- Wall between the mainspring and the gear train in a small clockwork; it also carries one end of three light wheels.
- Coordinates in mm: x along the shafts, y back, z up.
- The spring side ends at x −1.6. The shoulders of the wheels' stems run at x −0.45.
- Three pivots, 1.2 mm, ending at x −3.1, at (y, z) = (5.38, 32.13), (−0.62, 32.34), (−5.58, 31.73). Their far ends must find holes at x 5.9 when the case is closed over them.
- The right case is hollow round these axes down to x −5.9.
- A 5.65 mm barrel turns through at (−2.7, 20.2), and 1.5 mm shafts at (3.52, 26.42) and (3.52, 13.98).
- Located on 2 mm pins at (9.6, 22.4), (−9.7, 26.3), (−8.8, 13.2).
- Case outline: y ±11.8, z 9.6 to 38.6, corners 5.5 mm.
- Greased; 100,000 a year.

Closing the case is the hard moment, because three loose wheels must stand upright on their own. A bearing only as deep as a 1 mm plate would let them flop. So each has a 3.6 mm boss on the spring side, which makes the 1.28 mm hole 2.8 mm deep. The far pivots then lean by about 0.3 mm at most.

The plate is 1 mm ABS in the outline of the case. One pin goes in a round hole of 1.97 mm. The other two have slots 0.3 mm longer, pointing at the first, so uneven shrinkage does not strain the plate. All three are a light press.

Barrel and cranks have their bearings elsewhere and pass through with room, in holes of 5.8 and 1.8 mm. Lead-ins face the side from which the shafts arrive.

The model, in FreeCAD:

```python
"""Divider. Pressed on the shoulders of the case's pins.
It is drawn lying flat: the program's x, y and z are the brief's y, z and x, from the same origin."""

import math
import FreeCAD as App
import Part
from FreeCAD import Vector


def step(start, length, way):
    """The point at that distance and bearing from start."""
    return start[0] + length * math.cos(math.radians(way)), start[1] + length * math.sin(math.radians(way))


def rise(length, angle):
    return length * math.tan(math.radians(angle))


DRIVE_MODULE = 0.4
GOVERNOR_MODULE = 0.3
MAIN_TEETH, CRANK_TEETH = 33, 11
WHEEL_TEETH, PINION_TEETH = 30, 10  # both stages from the upper crank to the escape wheel
CRANK_WAY, MIDDLE_WAY, ESCAPE_WAY, ANCHOR_WAY = 45, 72, 178, 187  # bearing of each axis from its neighbour
ANCHOR_SPAN = 5
MAIN = (-2.7, 20.2)
CRANKS = UPPER_CRANK, LOWER_CRANK = [step(MAIN, DRIVE_MODULE * (MAIN_TEETH + CRANK_TEETH) / 2, side * CRANK_WAY) for side in (1, -1)]
STAGE = GOVERNOR_MODULE * (WHEEL_TEETH + PINION_TEETH) / 2
MIDDLE = step(UPPER_CRANK, STAGE, MIDDLE_WAY)
ESCAPE = step(MIDDLE, STAGE, ESCAPE_WAY)
ANCHOR = step(ESCAPE, ANCHOR_SPAN, ANCHOR_WAY)
STAFFS = (MIDDLE, ESCAPE, ANCHOR)
WALL, SKIN = 1.2, 1  # of the case, and of the divider
DRAFT = 0.7
LEAD_IN = 0.3
PLAY, SLACK = 0.08, 0.15  # of a bearing of the train, and of other running fits
GRIP = 0.03
CASE_X = 7.1
CASE_Y = 11.8
CASE_BOTTOM = 9.6
CASE_TOP = 38.6
CASE_R = 5.5
POCKET_DEPTH = 4.3
INSIDE_X = CASE_X - WALL
DIVIDER_X0 = POCKET_DEPTH - INSIDE_X
DIVIDER_X1 = DIVIDER_X0 + SKIN
POSTS = [(9.6, 22.4), (-9.7, 26.3), (-8.8, 13.2)]  # their pins locate the divider, and are cemented in the left half
DOWEL_D = 2
POST_SLOT = 0.3  # only the first post has a round hole; the others lie in slots that point at it and take up the scatter of shrinkage
BOSS_D, BOSS_END = 3.6, -3.4  # the divider's bosses hold the staffs upright while the case is closed
CRANK_D = 1.5
PIVOT_D = 1.2
ARBOR_D = 5.5
Z_AXIS = Vector(0, 0, 1)


def rod(d, z0, z1, at=(0, 0), draft=DRAFT):
    """A round bar of size d at z0 that narrows toward z1."""
    r = d / 2 - rise(abs(z1 - z0), draft)
    return Part.makeCone(d / 2, r, abs(z1 - z0), Vector(*at, z0), Vector(0, 0, z1 - z0))


def bore_profile(d, mouth, end, lead):
    """Half the section of a hole with a lead-in at its mouth, in the XZ plane."""
    way = math.copysign(1, end - mouth)
    points = [(0, mouth), (d / 2 + lead, mouth), (d / 2, mouth + way * lead), (d / 2, end), (0, end), (0, mouth)]
    return Part.Face(Part.makePolygon([Vector(x, 0, z) for x, z in points]))


def bore(d, mouth, end, at=(0, 0), lead=LEAD_IN):
    """The room of a hole with a lead-in at its mouth."""
    room = bore_profile(d, mouth, end, lead).revolve(Vector(0, 0, 0), Z_AXIS, 360)
    return room.translated(Vector(*at, 0))


def post_hole(post, d, mouth, end, lead=LEAD_IN):
    """The room for the pin of that post, with a lead-in at its mouth."""
    if post == POSTS[0]:
        return bore(d, mouth, end, post, lead)
    way = math.degrees(math.atan2(POSTS[0][1] - post[1], POSTS[0][0] - post[0]))
    # the slot is drawn along y: a round end and a flank, and the same again half a turn on
    profile = bore_profile(d, mouth, end, lead)
    round_end = profile.revolve(Vector(0, 0, 0), Z_AXIS, 180).translated(Vector(0, POST_SLOT / 2, 0))
    flank = profile.translated(Vector(0, -POST_SLOT / 2, 0)).extrude(Vector(0, POST_SLOT, 0))
    others = [s.rotated(Vector(0, 0, 0), Z_AXIS, 180) for s in (round_end, flank)]
    room = round_end.multiFuse([flank, *others]).removeSplitter()
    return room.transformed(App.Placement(Vector(*post, 0), App.Rotation(Z_AXIS, way - 90)).toMatrix())


plate = Part.makeBox(2 * CASE_Y, CASE_TOP - CASE_BOTTOM, SKIN, Vector(-CASE_Y, CASE_BOTTOM, DIVIDER_X0))
plate = plate.makeFillet(CASE_R, [e for e in plate.Edges if e.BoundBox.ZLength > SKIN / 2])
plate = plate.multiFuse([rod(BOSS_D, DIVIDER_X0, BOSS_END, at) for at in STAFFS]).removeSplitter()

for at in STAFFS:
    plate = plate.cut(bore(PIVOT_D + PLAY, DIVIDER_X1, BOSS_END, at))
for post in POSTS:
    plate = plate.cut(post_hole(post, DOWEL_D - GRIP, DIVIDER_X0, DIVIDER_X1, lead=0.15))
for at, d in [(MAIN, ARBOR_D), *((at, CRANK_D) for at in CRANKS)]:
    plate = plate.cut(bore(d + 2 * SLACK, DIVIDER_X1, DIVIDER_X0, at))

result = plate.removeSplitter()
Part.show(result)
```
